Each of a drone's four arms ends in a white lamp, and this part holds the lamp in the open end of the arm's tube, 25 mm outside and 23 mm inside. It carries a round circuit board, 20 mm in diameter and 1 mm thick, with a plug and lead behind it, and an opal window, 23 mm in diameter and 1.5 mm thick, with 3 mm between the two for the LEDs; both are glued in. An M3 set screw comes in radially through the tube wall, 8.1 mm inside the end, and must keep the lamp from shaking out in flight yet let it be changed; the lamp meets rain, vibration and knocks in handling, and 600 are needed a year.

Everything here is round and on one axis, so the part is turned from 6061-T6 bar and anodised against the weather.

A 22.7 mm spigot goes 12 mm into the tube, with 0.15 mm of play all round. A 27 mm flange, 3 mm thick, stops on the tube's end and covers its edge. The set screw drops into a groove 3.2 mm wide and 0.5 mm deep, so it holds by shape as well as by friction, and any burr it raises stays below the spigot's surface.

From the front, a 23.2 mm pocket, 1.5 mm deep, takes the window flush. Behind it a 20.2 mm bore goes down to a seat for the board, 2.5 mm inside the tube's end, which gives the LEDs their 3 mm while the flange stays thin. The wall there is 1.25 mm. A 16 mm bore leaves room for the plug and lead.

The model, in build123d:

```python
"""Lamp bezel. Plugs the tube's end, which lies at z = 0; the set screw through the tube's wall bears in its groove."""

import math
from build123d import *

BOND = 0.1
ROTOR_X = 284
PIVOT_X = 91
ARM_ANGLE = 45
ARM = (ROTOR_X - PIVOT_X) / math.cos(math.radians(ARM_ANGLE))
TUBE_L = 297
TUBE_SEAT = 7.5
TUBE_END = TUBE_L - TUBE_SEAT - ARM
POD_SET_X = 8.5
LAMP_D, LAMP_H, LENS_D, LENS_T = 27, 3, 23, 1.5
LAMP_SPIGOT = 12
LAMP_PLUG = 22.7
LAMP_GROOVE = (21.7, 3.2)
LAMP_BOARD_D, LAMP_BOARD_T, LAMP_BORE, LAMP_ROOM = 20, 1, 16, 3


def turned(outline):
    """Revolves (diameter, z) corners about z."""
    with BuildSketch(Plane.XZ) as section:
        Polygon(*[(d / 2, z) for d, z in outline], align=None)
    revolve(section.sketch, Axis.Z)


LAMP_SEAT = LAMP_H - LENS_T - LAMP_ROOM - LAMP_BOARD_T

plug, room, (floor, width) = LAMP_PLUG, LAMP_BOARD_D + 2 * BOND, LAMP_GROOVE
groove = [(d, POD_SET_X - TUBE_END + s * width / 2) for d, s in ((plug, -1), (floor, -1), (floor, 1), (plug, 1))]
with BuildPart() as bezel:
    turned([(LAMP_BORE, -LAMP_SPIGOT), (plug - 1, -LAMP_SPIGOT), (plug, 0.5 - LAMP_SPIGOT), *groove, (plug, 0), (LAMP_D, 0), (LAMP_D, LAMP_H - 0.6), (LAMP_D - 1.2, LAMP_H),
            (LENS_D + 2 * BOND, LAMP_H), (LENS_D + 2 * BOND, LAMP_H - LENS_T), (room, LAMP_H - LENS_T), (room, LAMP_SEAT), (LAMP_BORE, LAMP_SEAT)])

result = bezel.part
```
